The floor of a magazine cabinet is 2 mm sheet that must hold an 18 mm depth of oil if its drain blocks, but along its left side there is no wall for 430 mm, from an upright jamb at the back to a sill at the front whose face rises from the floor at 55°, leaning outward. The sill's bend starts where the 430 mm end and has an inner radius of 2 mm. This piece closes that side oil-tight and also supports the sheet's free edge, on which an operator may put 500 N. Forty a year are needed.

A folded lip would hold the oil but do little for the floor under a knee. A square steel tube does both. At 30 × 30 × 2 mm it stands 12 mm above the required oil level, and under 500 N at mid-span it sees 500 × 430 / 4 / 1,860 mm³ = 29 MPa, its rounded corners counted.

The rear end is sawn square for the jamb. The front end is cut parallel to the sill's 55° face and stops a little under 1 mm short of it. That root gap lets the weld go right through, and on the dry side it vents the hollow so that the tube isn't sealed when it is heated.

Mild steel tube costs two saw cuts and no other machining. It is welded without a break along the wet side, and coated with the cabinet.

The part in build123d (millimetres):

```python
"""Floor edge."""

import math
from functools import cache
from build123d import *

DRILL_POINT = 140
FLOOR_FRONT = -280
JAMB_Y = 130
SILL_SLOPE = 55
SILL_FLAT = 20  # the sill's share of the floor
EDGE_W, EDGE_WALL, EDGE_R = 30, 2, 3
EDGE_FROM = FLOOR_FRONT - SILL_FLAT - EDGE_W / 2 / math.tan(math.radians(SILL_SLOPE))  # its axis at the cut


def spun(points):
    """A solid of revolution about Z from (radius, z) corners."""
    return Solid.revolve(Face(Wire.make_polygon([(r, 0, z) for r, z in points])), 360, Axis.Z)


def point_of(d):
    return d / 2 / math.tan(math.radians(DRILL_POINT / 2))


class Bore(BasePartObject):
    """A plain hole toward -Z, with or without a lead-in and a drill's point."""

    def __init__(self, d, depth, lead_in=0, point=False):
        mouth = [(d / 2 + lead_in, 0), (d / 2, -lead_in)] if lead_in else [(d / 2, 0)]
        super().__init__(spun([(0, 0), *mouth, (d / 2, -depth), (0, -depth - point * point_of(d))]), mode=Mode.SUBTRACT)


def tube(w, h, wall, radius, x0, x1, threads=()):
    """A sawn length of rectangular tube along X, w along Y and h along Z."""
    with BuildPart() as length:
        with BuildSketch(Plane.YZ.offset(x0)):
            RectangleRounded(w, h, radius)
            RectangleRounded(w - 2 * wall, h - 2 * wall, radius - wall, mode=Mode.SUBTRACT)
        extrude(amount=x1 - x0)
        for size, point, way in threads:
            with Locations(Plane(point, z_dir=-Vector(way))):
                Bore(size, wall + 1)
    return length.part


@cache
def make_floor_edge():
    """The floor's rim from the jamb to the sill. Its front end is cut to the sill's slope, with a root gap for the weld.

    X runs along the tube's axis toward the rear, Z up; the jamb's face is at X = 130.
    """
    blank = tube(EDGE_W, EDGE_W, EDGE_WALL, EDGE_R, EDGE_FROM - EDGE_W, JAMB_Y)
    with BuildPart() as edge:
        add(blank)
        split(bisect_by=Plane((EDGE_FROM, 0, 0)).rotated((0, SILL_SLOPE, 0)))
    return edge.part


result = make_floor_edge()
```
